A plastic grass chute hangs at its upper end from the back of a lawn tractor's rear plate, and the owner must be able to take it out without tools. The chute carries a round cross-bar, 10 mm thick and 208 mm long. Its axis runs parallel to the plate, 14 mm behind the plate's back face. Two of these parts hold the bar, centred 98 mm either side of the chute's middle. The plate is 2 mm steel, with an opening for the chute that ends 95 mm from the middle; the chute's side is at 92 mm. In use the chute swings by about 4°. It weighs little more than a kilogram, and bumps multiply that by five. It comes out rearward, after a small lift. Make 40,000 a year for damp, dirty use.

Each hook carries about 30 N on a bump, so strength doesn't decide its size. It is a flat stamping in 4 mm S235, welded by its edge to the plate and powder coated with it. The welded edge is 34 mm long, which spreads the load on the thin plate.

A slot 10.4 mm wide, open at the top, takes the 10 mm bar and lets it turn. The slot's rear lip rises only 4 mm above its bottom. Gravity holds the bar behind this lip, and a lift of just over 4 mm frees it rearward. On the plate's side the hook stands 11 mm higher than the lip, which guides the bar down when the chute goes back in.

Centred at 98 mm, the hook stands 1 mm outside the plate's opening and 4 mm clear of the chute. The bar reaches 4 mm past its outer face.

The part in CadQuery (millimetres):

```python
"""Chute hook. It stands on the back of the rear plate.

The plate's back face is x = 0, with x forward, y up along the plate and the hook's thickness along z. The origin lies 65 above the bar's axis."""

from math import cos, radians, sin, tan
import cadquery as cq

PLATE_T = 4
SKIN = 3  # wall of the mouldings
TAIL = cq.Plane(origin=(-240, 0, 690), xDir=(cos(radians(14)), 0, -sin(radians(14))), normal=(sin(radians(14)), 0, cos(radians(14))))
CHUTE_Y = 62
CHUTE = cq.Plane(origin=(330, CHUTE_Y, 222), xDir=(sin(radians(29)), 0, cos(radians(29))), normal=(cos(radians(29)), 0, -sin(radians(29))))
CHUTE_SECTION, CHUTE_ENDS, CHUTE_DRAFT, CHUTE_BEAD = (-96, 54), (-722, 40), 0.75, 10  # floor and ceiling; along its axis; the diameter of the bead that it hangs by

BEAD_AT = cq.Vector(CHUTE_SECTION[1] - SKIN + (CHUTE_ENDS[1] - CHUTE_ENDS[0]) * tan(radians(CHUTE_DRAFT)) + CHUTE_BEAD / 2 + 0.3, 0, CHUTE_ENDS[0])
CHUTE_PIVOT = CHUTE.toWorldCoords(BEAD_AT)

x, _, z = TAIL.toLocalCoords(CHUTE_PIVOT).toTuple()

hook = (
    cq.Workplane("XY")
    .polyline([(0, z - 24), (0, z + 10), (x + 2, z + 10), (x, z - 1), (x - 11, z - 1), (x - 11, z - 12)])
    .close()
    .extrude(PLATE_T)
)
hook = hook.edges("|Z").edges("<X").edges(">Y").fillet(2)
hook = hook.edges("|Z").edges("<X").edges("<Y").fillet(6)

slot_d = CHUTE_BEAD + 0.4
slot = (
    cq.Workplane("XY")
    .center(x, z + (0.15 + 20) / 2)
    .slot2D(20 - 0.15 + slot_d, slot_d, 90)
    .extrude(PLATE_T)
)

result = hook.cut(slot)
```
